The rear beam of a track trolley rocks by 2° about a lengthwise axis, so that all wheels touch twisted track. This pin is fixed to the beam and turns in two bearings in the frame. Distances run along the axis from the outer face of the far bearing toward the beam.

- Bearings 6804 (bore 20 mm, inner ring about 24 mm outside) at 0 to 7 and 16 to 23, with a sleeve between the inner rings.
- A washer and an M6 screw at 0 must clamp both rings and the sleeve.
- A bearing cap with a 26 mm bore ends at 30; its screw heads end at 31.7.
- Beam face at 42. The beam is 40 mm high, and four M5 screws come through it from behind, on a rectangle of 54 x 20 mm.
- Load: 600 N vertical at 62, in knocks.
- Rain; 20 a year.

The load hangs 39 mm beyond the nearer bearing, so the pin is first a short cantilever. In one piece, flange and journal have no joint to work loose. It is turned from a sawn billet of stainless 303: the flange first, then the seat in soft jaws.

The seat is 20 mm in diameter and starts 0.2 mm inside the far bearing's face. The washer therefore presses on the ring and not on the pin. A 23.5 mm shoulder at 23 mm takes the clamping force and passes the cap with 1.25 mm all round.

The stress is highest in the middle of the nearer bearing: 600 × 42.5 / 785 mm³ = 32 MPa. The M6 thread is 16 mm deep, and its drill ends just before that, so the section there is solid.

The flange is 68 mm across, to take in the screw pattern, and 8 mm thick with the M5 threads right through. It clears the cap's screw heads by 2 mm.

CAD program (CadQuery, mm):

```python
"""Twist pin. z runs along the axis toward the beam; the far bearing's outer face, from which the brief counts, lies at z = 11."""

import cadquery as cq

PITCH = 1  # M6
GRID, BEAM = 20, 40
AXLE_Y = 195
BEAM_FACE = AXLE_Y - BEAM / 2
CROSS_Y = 112
HUB_FLANGE = 68
SPACER = 9
TWIST_BEARING = (20, 32, 7)
CAP_SPIGOT = 2
TWIST_SEAT = 11
TWIST_PIN_FLANGE = 8
TWIST_SCREW_X = 27
TWIST_Y = CROSS_Y + GRID / 2
TWIST_END = TWIST_SEAT + 2 * TWIST_BEARING[2] + SPACER + CAP_SPIGOT

TWIST_REACH = BEAM_FACE - TWIST_Y
TWIST_WASHER = (23.5, 3)

seat, land, start, shoulder = TWIST_BEARING[0] / 2, TWIST_WASHER[0] / 2, TWIST_SEAT + 0.2, TWIST_END - CAP_SPIGOT
flange = TWIST_REACH - TWIST_PIN_FLANGE

# Flange, land and bearing seat
pin = (
    cq.Workplane("XY", origin=(0, 0, flange))
    .circle(HUB_FLANGE / 2)
    .extrude(TWIST_PIN_FLANGE)
    .edges("%CIRCLE")
    .chamfer(0.5)
    .faces("<Z")
    .workplane()
    .circle(land)
    .extrude(flange - shoulder)
    .faces("<Z")
    .workplane()
    .circle(seat)
    .extrude(shoulder - start)
    .faces("<Z")
    .edges()
    .chamfer(0.8)
)

# M5 screw holes through the flange
pin = (
    pin.faces(">Z")
    .workplane(origin=(0, 0, TWIST_REACH))
    .rarray(2 * TWIST_SCREW_X, GRID, 2, 2)
    .hole(5)
)

# Blind M6 thread in the end of the seat, with its pilot drill's tip
d, depth = 6, 16
core, reach = d - PITCH, depth + 1.6 * PITCH
thread = (
    cq.Workplane("XZ", origin=(0, 0, start))
    .polyline([(0, 0), (d / 2, 0), (d / 2, depth), (core / 2, depth), (core / 2, reach), (0, reach + 0.3 * core)])
    .close()
    .revolve(360, (0, 0, 0), (0, 1, 0))
)

result = pin.cut(thread)
```
